The right half of a toy walker's gearbox holds every shaft upright while a child closes it, with 50 N and no tools. From the output shaft (millimetres; x left of the seam, then y rearward and z up), it takes fixed 1.5 shafts at (-8.8, -2.5) and (-2.2, -8.9) from x -5, whose gears end at x 2.6 and -0.3, a turning 1.5 shaft at (8.2, -4.1), the 2.4 output shaft under 0.9 N and a 6 motor at (9.3, -10) from x -6.4 to 5.6; cranks turn beyond x -12.2. The halves share a 16 wide block on z 9.2 with a 5.6 by 18.6 by 1.6 tongue, clamps 4.4 wide, bored 3.5, at (±16.8, -23.1), straps with 2.05 holes at (±12.7, 9.4 and 12.6) and, at y ±8.4, 4.4 coil terminals with 2.4 high heads; the gears must show, and 100,000 are needed a year.

All shafts lie along x, so I mould the shell in ABS, parted at the seam and drawn along x. The core then forms every shaft's bore.

Long sleeves rise from the 1.2 mm side wall. They keep the shafts upright during closing, and two of them stop 0.15 mm short of the gears on the fixed shafts, which sets the end play. The fixed shafts are gripped only near the bottom, in 1.485 mm bores. The turning shafts get 1.6 and 2.5 mm.

The motor's bore tapers from 6.04 to about 5.9 mm. A 2.4 mm slot for its leads lets the seat spring, so the taper can grip. Shelves hold the terminals' heads down on the floor.

Two lower pegs, 1.53 mm thick, grip the other half over 1 mm, and two upper ones only locate. A sprung hook in the floor holds if the pegs are slack. Its 45 degree back lets go under a pull. Open windows at front and rear show the gears.

The part in build123d (millimetres):

```python
"""Right shell."""

import math
from build123d import *

WALL = 1.3
DRAFT = 0.6
PRESS, PLUG_PRESS = 0.015, 0.03  # interference of solid pegs and shafts, and of thin-walled or short ones: each goes home under a thumb's 45 N
SHORT_LAND = 1.5
SLIP = 0.04  # clearance of the rest of a peg or socket, which only guides
END_PLAY = 0.1
GAP = 0.15  # between pieces that pass each other
LEAD = 0.3  # lead-in chamfer
BARB = 0.4
BARB_L = 1.6
NOSE_L = 1
DETENT_T, DETENT_L = 1, 5.7  # thickness and length of the arm that backs the shells' pegs
MODULE = 0.4
SHIFT = 0.4
MOTOR_TEETH, IDLER_TEETH, WHEEL_TEETH, PINION_TEETH = 8, 22, 37, 9
WHEEL_W, PINION_W, OUTPUT_W = 1.5, 3.2, 1.8
HUB_L = 0.2
FIRST_X = 9.4  # outer face of the first wheel
SECOND_X = FIRST_X - WHEEL_W - 0.6
THIRD_X = FIRST_X - WHEEL_W - PINION_W - END_PLAY - HUB_L
OUTPUT_X = SECOND_X - WHEEL_W - PINION_W - 1  # 1 clear of the second pinion, whose teeth it overlaps
MESH = MODULE * (WHEEL_TEETH + PINION_TEETH) / 2
IDLER_MESH = MODULE * ((WHEEL_TEETH + IDLER_TEETH) / 2 - 2 * SHIFT)
MOTOR_MESH = MODULE * (IDLER_TEETH + MOTOR_TEETH) / 2
FRONT_ANGLE, IDLER_ANGLE, MOTOR_ANGLE = 196, 25, -79  # lines of centres
SHAFT_D, SHAFT_L, IDLER_SHAFT_L, SHAFT_PLAY, SHAFT_CHAMFER = 1.5, 16, 22, 0.1, 0.2
OUTPUT_HUB_W = 3.3
AXLE_D = 2.4
MOTOR_D = 6
MOTOR_L = 12
MOTOR_X = 5.6
BOX_X, BOX_IN = 12, 10.8
BOX_Y, BOX_FLOOR, BOX_TOP = 16, -18.8, 15.5
CHANNEL_Y, CHANNEL_Z, NECK_Y = 8.1, 9.2, 10.8
SILL_TOP, SILL_BOTTOM = -8, -14.2
TOP_BAR, LOW_BAR, BAR_D, BAR_HOLE_D = (10.1, 13.5), (16.8, -23.1), 4, 2
BAR_PEG_D, BAR_PEG_L, PEG_LAND, SEAT_D = 1.5, 2.6, 1, 3.5  # the pegs that join the shells, and the neck on which a clamp sits
CLAMP_W = 4.4
BOSS_D = 3.6
BEARING_D = 4.8
BOSS_X = FIRST_X + HUB_L + END_PLAY
BORE_X = 11.2
SHAFT_X = IDLER_SHAFT_L / 2 - SHAFT_L  # pressed end of the two gear shafts
TONGUE_X, TONGUE_Y, TONGUE_T = 2.8, 9.3, 1.6
STRAP_W, STRAP_BACK, STRAP_PEG_D = 4, 12.7, 1.9
STRAP_TOP_PEGS = (12.6, 9.4)
TERMINAL_Y, TERMINAL_STEPS = 8.4, ((6, 2.4), (4.4, 4.2), (3, 4.2))  # diameter and length of each coil
TERMINAL_Z = BOX_FLOOR + WALL


def polar(length, angle):
    return Vector(length, 0).rotate(Axis.Z, angle)


def turned(point, angle):
    return Vector(point).rotate(Axis.Z, angle)


AXLE = Vector(0, 0)
FRONT_SHAFT = polar(MESH, FRONT_ANGLE)
LOW_SHAFT = polar(MESH, FRONT_ANGLE + 60)
IDLER_SHAFT = LOW_SHAFT + polar(IDLER_MESH, IDLER_ANGLE)
MOTOR_AXIS = IDLER_SHAFT + polar(MOTOR_MESH, MOTOR_ANGLE)


def side(x):
    return Plane.YZ.offset(x)


def level(z):
    return Plane.XY.offset(z)


def front(y):
    """Sketches in (x, z); a positive height runs forward."""
    return Plane.XZ.offset(-y)


def box_points(us, vs):
    return [(us[0], vs[0]), (us[1], vs[0]), (us[1], vs[1]), (us[0], vs[1])]


def both_ways(half):
    """The closed outline of a half that is mirrored across the sketch's v axis."""
    return [*half, *((-u, v) for u, v in reversed(half))]


def pad(plane, points, height, draft=0.0, mode=Mode.ADD, round_off=None):
    """Extrudes an outline along the plane's normal. round_off: {corner: radius}."""
    points = [Vector(p) for p in points]
    anticlockwise = sum(a.cross(b).Z for a, b in zip(points, points[1:] + points[:1])) > 0
    with BuildSketch() as outline:
        Polygon(*(points if anticlockwise else points[::-1]), align=None)
        for corner, radius in (round_off or {}).items():
            fillet(outline.vertices().sort_by_distance(points[corner])[0], radius)
    return extrude(plane * outline.sketch, height, dir=plane.z_dir, taper=draft, mode=mode)


def pocket(plane, points, depth, draft=0.0, round_off=None):
    return pad(plane, points, depth, draft, Mode.SUBTRACT, round_off)


def post(plane, at, d, height, draft=0.0, lead=0.0, mode=Mode.ADD):
    """A round boss; lead chamfers its free end."""
    tip = d / 2 - abs(height) * math.tan(math.radians(draft))
    end = [(tip, height - math.copysign(lead, height)), (tip - lead, height)] if lead else [(tip, height)]
    return spin(plane, at, [(0, 0), (d / 2, 0), *end, (0, height)], mode)


def bore(plane, at, d, depth, draft=0.0, lead=0.0):
    """A round hole; lead chamfers its mouth."""
    tip = d / 2 - abs(depth) * math.tan(math.radians(draft))
    mouth = [(d / 2 + lead, 0), (d / 2, math.copysign(lead, depth))] if lead else [(d / 2, 0)]
    return spin(plane, at, [(0, 0), *mouth, (tip, depth), (0, depth)], Mode.SUBTRACT)


def spin(plane, at, points, mode=Mode.ADD):
    """Revolves (radius, height) points about the plane's normal through at."""
    origin = plane.from_local_coords(Vector(at))
    with BuildSketch(Plane(origin, plane.x_dir, -plane.y_dir)) as section:
        Polygon(*points, align=None)
    return revolve(section.sketch, Axis(origin, plane.z_dir), mode=mode)


def peg(plane, at, d, length, land, press=PRESS):
    """A peg for a hole of diameter d: it grips over land at its root, and only guides beyond."""
    way, tight, free = math.copysign(1, length), (d + press) / 2, (d - SLIP) / 2
    tip = free - (abs(length) - land) * math.tan(math.radians(DRAFT))
    spin(plane, at, [(0, 0), (tight, 0), (tight, way * land), (free, way * (land + 0.2)), (tip, length - way * LEAD), (tip - LEAD, length), (0, length)])


def guide(shaft, d, floor, end, land=SHORT_LAND, land_d=None):
    """A bore along x that holds a shaft over land from floor (tightly, with land_d), and runs on with draft to its lead-in at end."""
    way, r = math.copysign(1, end - floor), (land_d or d) / 2
    wide = d / 2 + (abs(end - floor) - land - LEAD) * math.tan(math.radians(DRAFT))
    step = [(d / 2, floor + way * (land + 0.2))] if land_d else []
    spin(side(0), shaft, [(0, floor), (r, floor), (r, floor + way * land), *step, (wide, end - way * LEAD), (wide + LEAD, end), (0, end)], Mode.SUBTRACT)


def detent_plane(root, along, barb, width):
    return Plane(root, barb, Vector(barb).cross(Vector(along))).offset(-width / 2)


def detent(root, along, barb, width):
    """A springy arm that runs from root to its barb, whose 45 degree back lets go under a pull; root lies on the barb's side."""
    tip, lean = DETENT_L + BARB_L, math.tan(math.radians(DRAFT))
    profile = [(-DETENT_T, -0.2), (0, -0.2), (lean * DETENT_L, DETENT_L), (BARB + 0.1, DETENT_L + BARB), (BARB + 0.1, tip - NOSE_L), (-0.1, tip), (lean * tip - DETENT_T, tip)]
    with BuildPart(mode=Mode.PRIVATE) as arm:
        pad(detent_plane(root, along, barb, width), profile, width)
        pad(Plane(root, barb, along).offset(-0.2), box_points((-2, 2), (-width / 2, width / 2)), tip + 1, DRAFT, Mode.INTERSECT)
    add(arm.part)


SHELL_OUTLINE = both_ways([(CHANNEL_Y, CHANNEL_Z), (CHANNEL_Y, BOX_TOP), (NECK_Y, BOX_TOP - 0.2), (NECK_Y, 6.7),
                           (BOX_Y, 3.7), (BOX_Y, SILL_BOTTOM), (12.8, BOX_FLOOR)])
SHELL_ROOM = both_ways([(7.4, CHANNEL_Z - WALL), (11.4, 5), (12.6, 7), (21, 7), (21, SILL_TOP), (BOX_Y - 1.4, SILL_TOP),
                        (BOX_Y - 1.4, SILL_BOTTOM + 0.2), (21, SILL_BOTTOM + 0.2), (21, -27), (12.4, -27), (12.4, TERMINAL_Z)])
TONGUE = box_points((-TONGUE_Y, TONGUE_Y), (CHANNEL_Z, CHANNEL_Z + TONGUE_T))
BARS = [(s * y, z) for y, z in (TOP_BAR, LOW_BAR) for s in (1, -1)]
MARK = [(-13.4, 1.6), (-10.8, 0.3), (-10.8, 2.9)]  # a three-cornered window
FLOOR_DETENT = ((0, 0, BOX_FLOOR + WALL / 2), (1, 0, 0), (0, -1, 0), WALL - 0.05)
FLOOR_SLOT, FLOOR_NOTCH = (box_points(ys, (BOX_FLOOR - 1, TERMINAL_Z + 0.2)) for ys in ((-1.2, 0), (0, DETENT_T + 0.8)))


def gearbox_shell(seat_d):
    """What both shells share, from the seam at x = 0 outward; the clamps sit on necks that taper from seat_d."""
    pad(side(0), SHELL_OUTLINE, BOX_X, DRAFT)
    pocket(side(0), SHELL_ROOM, BOX_IN, DRAFT)
    pocket(side(0), TONGUE, TONGUE_X + 0.1)
    for s in (1, -1):
        y, z = LOW_BAR
        post(side(0), (s * TOP_BAR[0], TOP_BAR[1]), BAR_D, BOX_X, DRAFT)
        pad(side(BOX_IN), [(s * 15.8, SILL_BOTTOM), (s * (y + 1.8), z + 0.6), (s * (y - 1.7), z - 0.9), (s * 11, -16)], BOX_X - BOX_IN)
        post(side(BOX_X), (s * y, z), BAR_D + 0.2, CLAMP_W / 2 + 0.1 - BOX_X, DRAFT)
        post(side(CLAMP_W / 2 + 0.2), (s * y, z), seat_d, -CLAMP_W / 2 - 0.2, DRAFT)
        pad(side(0), box_points((s * (NECK_Y - 0.4), s * STRAP_BACK), (7.8, 14.4)), STRAP_W / 2)
        for z in STRAP_TOP_PEGS:
            post(front(s * STRAP_BACK), (0, z), STRAP_PEG_D, -s * 1.8, lead=LEAD)
        bore(level(TERMINAL_Z + 0.2), (0, s * TERMINAL_Y), TERMINAL_STEPS[1][0] + 0.1, -2)
    pocket(side(0), box_points((-30, 30), (-30, 30)), -STRAP_PEG_D)
    pocket(side(BOX_X), MARK, -2)
    for bar in BARS:
        bore(side(BOX_X), bar, BAR_HOLE_D, -6, DRAFT)


with BuildPart() as piece:
    gearbox_shell(SEAT_D + 3 * PRESS)
    # The low pegs grip. The top ones only place the shells, which the straps tie there: each hole rings half a peg of each shell
    for s in (1, -1):
        peg(side(0), (s * LOW_BAR[0], LOW_BAR[1]), BAR_PEG_D, -BAR_PEG_L, PEG_LAND, PLUG_PRESS)
        post(side(0), (s * TOP_BAR[0], TOP_BAR[1]), BAR_PEG_D - SLIP, -BAR_PEG_L, DRAFT, LEAD)
    for s in (1, -1):  # shelves that keep the terminals down
        head = TERMINAL_Z + TERMINAL_STEPS[0][1]
        pad(side(BOX_IN), box_points((s * (TERMINAL_Y - 1.8), s * (TERMINAL_Y + 2.2)), (head, head + 1.4)), 0.5 - BOX_IN, DRAFT)
    mirror(about=Plane.YZ, mode=Mode.REPLACE)
    pocket(side(0), FLOOR_SLOT, -BOX_X, -DRAFT)
    detent(*FLOOR_DETENT)
    # Sleeves that set the gears' end play, and keep all four shafts upright until the box is closed
    low_end = THIRD_X - WHEEL_W - PINION_W - GAP
    front_end = SECOND_X - WHEEL_W - PINION_W - GAP
    idler_end = OUTPUT_X - OUTPUT_W - 0.8
    axle_end = OUTPUT_X - OUTPUT_HUB_W - 0.4
    with BuildPart(mode=Mode.PRIVATE) as sleeves:
        for shaft, d, end in ((LOW_SHAFT, BOSS_D + 0.2, low_end), (FRONT_SHAFT, BOSS_D + 0.3, front_end), (IDLER_SHAFT, BOSS_D + 0.2, idler_end), (AXLE, BEARING_D, axle_end)):
            post(side(-BOX_IN), shaft, d, BOX_IN + end, DRAFT)
        bore(side(front_end), AXLE, 2 * MESH - SHAFT_D + 0.6, idler_end - front_end, DRAFT)  # room for the output gear
    add(sleeves.part)
    pad(side(-BOX_IN), [IDLER_SHAFT + turned(p, MOTOR_ANGLE) for p in box_points((0, MOTOR_MESH), (-1.2, 1.2))], BOX_IN + idler_end, DRAFT)
    for shaft, end in ((FRONT_SHAFT, front_end), (LOW_SHAFT, low_end)):
        guide(shaft, SHAFT_D + SLIP / 2, SHAFT_X, end, SHORT_LAND + SHAFT_CHAMFER, SHAFT_D - PRESS)
    guide(IDLER_SHAFT, SHAFT_D + SHAFT_PLAY, -BORE_X, idler_end)
    guide(AXLE, AXLE_D + SHAFT_PLAY, -BOX_X, axle_end, BOX_X - BOSS_X)
    # Motor seat; the slot for the leads lets it spring, so its drafted bore grips over most of its length
    post(side(-BOX_IN), MOTOR_AXIS, MOTOR_D + 2.7, BOX_IN + low_end, DRAFT)
    pad(side(-BOX_IN), box_points((MOTOR_AXIS.X + 2, BOX_Y - 1), (MOTOR_AXIS.Y - 2.2, MOTOR_AXIS.Y + 1.4)), BOX_IN + low_end - 0.2, DRAFT)
    back = MOTOR_X - MOTOR_L
    bore(side(low_end), MOTOR_AXIS, MOTOR_D + SLIP, back - low_end, DRAFT, LEAD)
    bore(side(back), MOTOR_AXIS, MOTOR_D - 0.8, -back - BOX_IN, 1)
    pocket(side(low_end), [MOTOR_AXIS + turned(p, 180) for p in box_points((0, 5), (-1.2, 1.2))], -BOX_IN - low_end, 1)

result = piece.part
```
